How does the lid of the mower's electrics box stay down? By two screws at each end, and they need something to bite into. That is this part, one per end, 600 a year.

It belongs to the lid and hangs just inside the box's end wall, which is 3 mm thick. Datum is the lid's flat underside and the outer face of the box's front wall. The M6 button-head screws, 10 mm long, come in through the end wall 32 mm below the underside, 21 and 49 mm behind the front. The flat underside runs from the front to 68 mm back. The front wall is 2 mm thick, and a fan guard begins 78 mm below the lid. At the machine's right end the bar that clamps the batteries reaches almost to the end wall; it begins 62.5 mm behind the front and lies 31 to 35 mm below the underside.

The lid weighs about 3 kg, shakes with the machine and has to keep foam tape squeezed. It comes off at every service, so the threads must last.

A 10 mm screw through a 3 mm wall leaves 7 mm. I make the tab 6 mm thick, so the screw has a full diameter of thread and its tip just shows. Thread cut straight into thick plate needs no loose nut, and stands being opened at every service better than thread in thin sheet.

The tab is a flat S235 plate, 52 mm long and 44 mm high, laser cut, then drilled and tapped M6 at both places. It reaches 12 mm beyond the screws at each end and below them. That puts it from 9 to 61 mm behind the front, clear of the front wall and wholly under the lid's flat part, where its straight upper edge is welded. It ends 44 mm down, well above the fan guard. At the right end its rear edge passes the battery clamp by only 1.5 mm, so it must not grow that way.

The lower corners are rounded to 5 mm, because the tab goes into the box first and would otherwise catch on leads. One shape serves both ends.

The model, in CadQuery:

```python
"""Lid tab, placed as in the machine: y to the rear, z up.

The lid's flat underside is at z = 453, the outer face of the box's front wall at y = 401, and the middle of the tab's thickness at x = 0.
"""

import cadquery as cq

BOX_TOP = 453
LID_TAB_T = 6
LID_SCREWS = [(422, 421), (450, 421)]

(front, z), (rear, _) = LID_SCREWS

result = (
    cq.Workplane("YZ")
    .polyline([(front - 12, z - 12), (rear + 12, z - 12), (rear + 12, BOX_TOP), (front - 12, BOX_TOP)])
    .close()
    .extrude(LID_TAB_T / 2, both=True)
    .edges("|X and <Z")
    .fillet(5)
    .cut(cq.Workplane("YZ").pushPoints(LID_SCREWS).circle(6 / 2).extrude(LID_TAB_T, both=True))
)
```
